- Job: join a ball nut behind a pump's front plate to the syringe plunger ahead of it, over 30 mm of vertical travel.
- Datum: x rearward from the plunger's axis, y from the middle, z from the pump's bottom, at the lowest position.
- Plunger button: 7.5 mm across, z 6 to 14, grooved at z 9.5 for an M4 thumb screw from the front.
- Plate: x 12.5 to 23.5, with a slot 16 mm wide from z 3 to 62.5, its corners rounded to 2.2 mm.
- Guide block: mounting face at y −5.2, centre x 35.5, z 24, 20 mm wide; four M3 threads 15 across, 16 along, 3 deep.
- Ball nut: axis x 38, y 9; body 14 mm, 12 long under a 4 mm flange; four M3 holes on a 21 mm circle, 30° to each side of the x direction, front and rear.
- The syringe's lower end is at z 44. Shelves lie at z 9.5 and 62.5, the upper one open above the block, up to y −0.5.
- Load from the plunger: 210 N down when dispensing stalls, 35 N up when filling.
- 1,500 a year.

Nut and plunger are 39 mm apart, so the carriage passes 210 × 39 = 8.2 N m into the guide block. One milled piece of 6061 does this without joints, and the seats of nut and button are cut in one set-up to keep them parallel.

The arm is 12 × 9 mm. At its root, 210 N × 13 mm on that section is at most 17 MPa. Its top is at 13.5 mm, which leaves 0.5 mm under the syringe at full stroke. In the plate's slot it widens to a web of 15 mm, with 0.5 mm a side.

Behind the plate a 4.2 mm cheek lies on the block, and a shoulder against the block's side squares it. Sunk button heads keep the cheek's face clear.

A lug 6 mm thick takes the nut in a 14.2 mm bore. The 0.1 mm a side lets the nut line itself up with the screw before it is tightened. A stall while dispensing pulls on its four screws with 53 N each.

The part in CadQuery (millimetres):

```python
"""Carriage. Arm and web reach through the plate; behind it a cheek lies on the guide's block, and a lug takes the nut.

Here x runs from the plate's front face, so the plunger's axis is at x = -12.5; y and z are as in the brief.
"""

import math
import cadquery as cq

WIDTH = 44.4
SHEET = 1.5  # both covers
INSIDE = WIDTH / 2 - SHEET  # half the room between the covers
EDGE = 0.3  # broken edges
LEAD_IN = 0.4  # at the mouths of seats
M3 = (3, 0.5, 2.5)
M4 = (4, 0.7, 3.3)
CLEAR_M3 = 3.4
SYRINGE_X = -12.5
MOTOR_X = 64.5
RAIL_X, BELT_CENTRES, BELT_ANGLE = 23, 40, 13  # the screw stands beside the rail
SCREW_X = MOTOR_X - BELT_CENTRES * math.cos(math.radians(BELT_ANGLE))
SCREW_Y = BELT_CENTRES * math.sin(math.radians(BELT_ANGLE))
BLOCK_W = 20
BLOCK_H = 10
BLOCK_PITCH = (16, 15)
BLOCK_Z = 24
RAIL_PLATE_T = 6
RAIL_GROOVE_DEEP = 0.5
WALL_Y = RAIL_PLATE_T - INSIDE
RAIL_Y = WALL_Y - RAIL_GROOVE_DEEP
NUT_PCD = 21
NUT_HOLES = [(NUT_PCD / 2 * math.cos(math.radians(a)), NUT_PCD / 2 * math.sin(math.radians(a))) for a in (30, 150, 210, 330)]
ARM_W, ARM_FRONT, ARM_LOW, ARM_TOP, ARM_R, ARM_ROOT_R = 12, -20.5, 4.5, 13.5, 2, 2
WEB_W, WEB_FRONT, WEB_TOP, FLARE_X, BLEND_R = 15, 0.5, 30.5, -4.5, 6.5  # the web clears the slot's end by 1.2 at full stroke
WEB_BACK, WEB_BACK_R = 10, 2.2
CHEEK_T, CHEEK_FRONT, CHEEK_BACK, CHEEK_LOW, CHEEK_TOP = 4.2, 11.5, 34.2, 10, 36  # lies on the guide's block
BUTTON_HEAD_BORE, BUTTON_HEAD_DEEP = 6, 1.7  # counterbore for an M3 button head
LUG_SIDE, LUG_BACK, LUG_LOW, LUG_TOP, LUG_R = 18, 38, 19.5, 25.5, 2  # carries the ball nut
NUT_SEAT, BUTTON_SEAT = 14.2, 7.6  # the nut lines itself up with the screw before it is tightened
CHEEK_Y, SHOULDER_X = RAIL_Y + BLOCK_H, RAIL_X - BLOCK_W / 2
LUG_Y = CHEEK_Y + CHEEK_T
THUMB_Z = 9.5
BUTTON_Z = 6


def seat(d, deep, lead_in=LEAD_IN):
    """The room of a bored seat with its lead-in, below z = 0."""
    return (
        cq.Workplane("XZ")
        .polyline([(0, -deep), (d / 2, -deep), (d / 2, -lead_in), (d / 2 + lead_in, 0), (0, 0)])
        .close()
        .revolve(360, (0, 0, 0), (0, 1, 0))
    )


ARM_HALF = [(ARM_FRONT, ARM_W / 2), (FLARE_X, ARM_W / 2), (WEB_FRONT, WEB_W / 2)]
CARRIAGE_OUTLINE = [*[(x, -y) for x, y in ARM_HALF], (LUG_BACK, -WEB_W / 2), (LUG_BACK, LUG_SIDE),
                    (SHOULDER_X, LUG_SIDE), (SHOULDER_X, WEB_W / 2), *ARM_HALF[::-1]]

side_view = [(ARM_FRONT, ARM_LOW), (WEB_BACK, ARM_LOW), (WEB_BACK, CHEEK_LOW), (LUG_BACK, CHEEK_LOW), (LUG_BACK, LUG_TOP),
             (CHEEK_BACK, LUG_TOP), (CHEEK_BACK, CHEEK_TOP), (CHEEK_FRONT, CHEEK_TOP), (CHEEK_FRONT, WEB_TOP),
             (WEB_FRONT, WEB_TOP), (WEB_FRONT, ARM_TOP), (ARM_FRONT, ARM_TOP)]

side = (
    cq.Workplane("XZ")
    .polyline(side_view)
    .close()
    .extrude(LUG_SIDE, both=True)
    .edges("|Y")
    .edges(cq.selectors.NearestToPointSelector((WEB_FRONT, 0, ARM_TOP)))
    .fillet(ARM_ROOT_R)
)
carriage = (
    cq.Workplane("XY")
    .polyline(CARRIAGE_OUTLINE)
    .close()
    .extrude(CHEEK_TOP)
    .edges("|Z")
    .edges(cq.selectors.BoxSelector((FLARE_X - 1, -WEB_W, 0), (WEB_FRONT + 1, WEB_W, CHEEK_TOP)))
    .fillet(BLEND_R)
    .edges("|Z and <X")
    .fillet(ARM_R)
    .edges("|Z and >Y")
    .fillet(LUG_R)
    .intersect(side)
)

# room above and below the lug
notch = (
    cq.Workplane("XY")
    .box(LUG_BACK - WEB_BACK, LUG_SIDE - LUG_Y, CHEEK_TOP, centered=False)
    .edges("|Z and <X and <Y")
    .fillet(WEB_BACK_R)
)
for z in (LUG_TOP, LUG_LOW - CHEEK_TOP):
    carriage = carriage.cut(notch.translate((WEB_BACK, LUG_Y, z)))

# the block's seat, with the shoulder that squares it
carriage = carriage.cut(
    cq.Workplane("XY", origin=(SHOULDER_X, CHEEK_Y - WEB_W, 0)).box(LUG_BACK, WEB_W, CHEEK_TOP, centered=False)
)
carriage = (
    carriage.copyWorkplane(cq.Workplane("ZX", origin=(RAIL_X, LUG_Y, BLOCK_Z)))
    .rarray(*BLOCK_PITCH, 2, 2)
    .cboreHole(CLEAR_M3, BUTTON_HEAD_BORE, BUTTON_HEAD_DEEP)
)

carriage = (
    carriage.cut(seat(NUT_SEAT, LUG_TOP - LUG_LOW).translate((SCREW_X, SCREW_Y, LUG_TOP)))
    .copyWorkplane(cq.Workplane("XY", origin=(SCREW_X, SCREW_Y, LUG_TOP)))
    .pushPoints(NUT_HOLES)
    .hole(M3[0], LUG_TOP - LUG_LOW)
)

carriage = carriage.cut(seat(BUTTON_SEAT, ARM_TOP - BUTTON_Z, EDGE).translate((SYRINGE_X, 0, ARM_TOP)))
carriage = carriage.cut(
    cq.Workplane("YZ", origin=(ARM_FRONT, 0, THUMB_Z)).circle(M4[0] / 2).extrude(SYRINGE_X - ARM_FRONT)
)

result = carriage
```
